Outer side wall of an indoor robot's body, 200 a year. Heights are from the floor, x and y from the body's centre, x forward, in mm.

- Outline 770 x 572, corners R55. It hides a frame whose underside is at 68, stays at least 50 off the floor, and ends under a trim strip at 297.
- A scanner looks out through a slot from x = 55 forward, round the whole front. The slot's 1.5 mm floor has its upper face at 95 along the sides, rising to 134 within y = ±175. Its ceiling is at 200.
- Stop-button cup, 68 diameter with a flat 32.5 above its centre: right side, x = -194, height 196.
- Front camera: clear view of 100 x 30 at height 253.
- Rear service panel 360 x 190, centred at 180; M4 screws at y = ±170, 80 apart in height. Hands and harness pass behind it.
- Visitors lean on it and press the button.

No large panel tool is justified at 200 a year, so the wall is one strip of 1.5 mm DC01, about 2.6 m long. It is laser cut flat with its openings, rolled round the four corners and welded shut at the front.

It runs from 65 to 296 mm, which covers the frame's underside by 3 mm and leaves 1 mm under the trim. The slot's lower edge follows the underside of the sloping floor sheet, so that sheet lies on top of the wall and the seam can be ground flush.

The cup's hole has 0.2 mm of play and repeats the flat, which stops the cup from turning. The camera opening is 104 x 32 mm with R4 corners, which clear the corners of the 100 x 30 view by 0.4 mm; R8 corners would cut 1.2 mm into them. The rear opening is 320 x 150 mm, leaving a 20 mm border under the panel for six clinch nuts.

The model, in build123d:

```python
"""Shell wall; z = 0 is its lower edge, 65 above the floor."""

import math
from build123d import *

LENGTH = 770
WIDTH = 572
CORNER_R = 55
END, SIDE = LENGTH / 2, WIDTH / 2
CORNER_X, CORNER_Y = END - CORNER_R, SIDE - CORNER_R
SKIN, SKIN_R = 1.5, 2  # sheet thickness, and the inner bend radius of the slot's floor
SKIRT_Z, SHELL_TOP = 65, 296
SLOT_X, LIP_Z, PLATEAU_Z, PLATEAU_HALF, CEILING_Z = 55, 95, 134, 175, 200
STOP_X = -194
STOP_Z = 196
CUP_D = 68
CUP_FLAT = 32.5
CLINCH_HOLE = 5.4
SIDES = (-1, 1)
WINDOW = (104, 32)
WINDOW_Z = 253
BACK_Z = 180
BACK_OPENING = (320, 150)
BACK_SCREWS = [(s * 170, z) for s in SIDES for z in (-80, 0, 80)]
CUT = Mode.SUBTRACT


def block(x, y, z, mode=Mode.ADD):
    """A box between the given faces."""
    with Locations((sum(x) / 2, sum(y) / 2, sum(z) / 2)):
        Box(abs(x[1] - x[0]), abs(y[1] - y[0]), abs(z[1] - z[0]), mode=mode)


def both_halves(half):
    """An outline from +y to -y, from its +y half."""
    return half + [(-y, z) for y, z in half[::-1]]


def body_plan(inset=0):
    """The body's outline seen from above."""
    with BuildSketch() as plan:
        RectangleRounded(LENGTH - 2 * inset, WIDTH - 2 * inset, CORNER_R - inset)
    return plan.sketch


def trim_under_roof(eave, rise, half):
    """Cuts the wall at the +x end down to the underside of the slot's sloping floor, square to that sheet round both corners."""
    slope, top = math.atan2(rise, SIDE - half), eave + rise + 10
    under = lambda y: eave + (SIDE - y) * math.tan(slope) - SKIN / math.cos(slope)
    for b in SIDES:
        sections = []
        for turn in (math.radians(a) for a in range(0, 91, 10)):
            z = under(CORNER_Y + CORNER_R * math.cos(turn) - SKIN * math.sin(slope) * math.cos(turn) ** 2)
            sections.append(Wire.make_polygon([(CORNER_X + r * math.sin(turn), b * (CORNER_Y + r * math.cos(turn)), h)
                                               for r, h in ((CORNER_R - 5, z), (CORNER_R + 5, z), (CORNER_R + 5, top), (CORNER_R - 5, top))]))
        add(Solid.make_loft(sections), mode=CUT)
    ridge = half - SKIN * math.tan(slope / 2)
    with BuildSketch(Plane.YZ.offset(END)) as gable:
        Polygon(*both_halves([(CORNER_Y, top), (CORNER_Y, under(CORNER_Y)), (ridge, under(ridge))])[::-1], align=None)
        fillet([v for v in gable.vertices() if abs(v.X) < CORNER_Y - 1], SKIN_R)
    extrude(gable.sketch, amount=5, both=True, mode=CUT)


def cup_hole(at):
    """The hole for a cup; its flat keeps the cup from turning"""
    with BuildSketch() as hole:
        Circle(CUP_D / 2 + 0.2)
        with Locations((0, CUP_FLAT + 0.2)):
            Rectangle(CUP_D, CUP_D, align=(Align.CENTER, Align.MIN), mode=CUT)
    return Pos(*at) * hole.sketch


lip, rise = LIP_Z - SKIRT_Z, PLATEAU_Z - LIP_Z
back, lip_top = BACK_Z - SKIRT_Z, lip - SKIN * math.cos(math.atan2(rise, SIDE - PLATEAU_HALF))
with BuildPart() as wall:
    extrude(body_plan() - body_plan(SKIN), amount=SHELL_TOP - SKIRT_Z)
    block((SLOT_X, LENGTH), (-WIDTH, WIDTH), (lip + rise + 5, CEILING_Z - SKIRT_Z), CUT)
    block((SLOT_X, CORNER_X), (-WIDTH, WIDTH), (lip_top, CEILING_Z - SKIRT_Z), CUT)
    trim_under_roof(lip, rise, PLATEAU_HALF)
    with BuildSketch(Plane.XZ.offset(SIDE)):
        add(cup_hole((STOP_X, STOP_Z - SKIRT_Z)))
    extrude(amount=-SKIN, mode=CUT)
    with BuildSketch(Plane.YZ.offset(END)):  # depth camera
        with Locations((0, WINDOW_Z - SKIRT_Z)):
            RectangleRounded(*WINDOW, 4)  # a larger radius than 5 cuts into the view's corners
    extrude(amount=-SKIN, mode=CUT)
    with BuildSketch(Plane.YZ.offset(-END)):  # service opening
        with Locations((0, back)):
            RectangleRounded(*BACK_OPENING, 8)
            with Locations(*BACK_SCREWS):
                Circle(CLINCH_HOLE / 2)
    extrude(amount=SKIN, mode=CUT)

result = wall.part
```
